When a vacuum switch opens, the arc throws off copper vapour. This shield catches it before it coats the ceramic body. It floats, touching neither terminal.

Measured from the plane where the contacts meet, at the body's middle:
- Contacts: 62 mm across; one moves away by up to 10 mm.
- Carrier: a collar of 88.1 mm bore, from -0.75 to +9.25 mm, its lower mouth rounded at 4.5 mm. The shield is brazed in it and must not slip before or during brazing.
- Ceramic: 98 mm bore all along.
- A live cup, 57 mm across, lies on the axis from +36 to +80 mm.
- Live screens with rounded rims begin at ±71 mm.
- Keep 8 mm or more of vacuum to every live part, with no sharp edge toward them, at 75 kV impulse.
- Make it 20,000 times a year.

The shield should reach far past the contacts without crowding the live screens. At 116 mm long it reaches 58 mm each way and stays 13 mm from them. The carrier sets the outside at 88 mm; a 1.2 mm wall leaves 11.8 mm to the contacts.

Cut edges would concentrate the field, so both rims are curled inward to a 3 mm outer radius. The curl narrows the opening to 76 mm, which still leaves (76 - 57) / 2 = 9.5 mm to the live cup.

Soft oxygen-free copper suits this. It spreads the arc's heat and takes the forming without cracking. The part is sawn from tube and polished, the carrier is slid on, and two beads are rolled outward against the ends of its collar. They hold the shield in place until the filler sets. No drawing tool is needed for such a long sleeve.

The model, in FreeCAD:

```python
"""Centre shield. It catches the arc's vapour and touches neither terminal. Curled rims hide its cut edges; two beads lock it in the flange."""

import math

import FreeCAD as App
import Part
from FreeCAD import Vector

FLANGE_H = 10
SHIELD_D, SHIELD_T, SHIELD_L = 88, 1.2, 116
CURL_R, CURL_ANGLE = 3, 270
BEADS, BEAD_H, BEAD_BEND = (-0.2, FLANGE_H + 1.7), 2, 1.2  # against each end of the flange's collar

half = SHIELD_T / 2
wall, curl, end = SHIELD_D / 2 - half, CURL_R - half, SHIELD_L / 2 - CURL_R
bend = BEAD_BEND + half
foot = BEAD_H + bend * math.tan(math.radians(22.5))  # from a bead's middle to where it leaves the wall

# Bends of the sheet's middle line, from bottom to top: centre x, centre z, radius, start angle, end angle
bends = [(wall - curl, -end, curl, -CURL_ANGLE, 0)]
for z in BEADS:
    bends += [
        (wall + bend, z - foot, bend, 180, 135),
        (wall + BEAD_H - bend * math.sqrt(2), z, bend, -45, 45),
        (wall + bend, z + foot, bend, 225, 180),
    ]
bends.append((wall - curl, end, curl, 0, CURL_ANGLE))


def polar(x, z, radius, angle):
    a = math.radians(angle)
    return Vector(x + radius * math.cos(a), 0, z + radius * math.sin(a))


def skin(offset):
    """One side of the sheet: the bends, joined by straight lines. Returns its edges and its two end points."""
    edges, first, last = [], None, None
    for x, z, radius, start, stop in bends:
        r = radius + offset if stop > start else radius - offset
        p1, p2, p3 = [polar(x, z, r, a) for a in (start, (start + stop) / 2, stop)]
        if last is None:
            first = p1
        else:
            edges.append(Part.makeLine(last, p1))
        edges.append(Part.Arc(p1, p2, p3).toShape())
        last = p3
    return edges, first, last


outer, outer_first, outer_last = skin(half)
inner, inner_first, inner_last = skin(-half)
edges = outer + [Part.makeLine(outer_last, inner_last)] + inner[::-1] + [Part.makeLine(inner_first, outer_first)]
profile = Part.Face(Part.Wire(edges))
shield = profile.revolve(Vector(0, 0, 0), Vector(0, 0, 1), 360)

result = shield
Part.show(result)
```
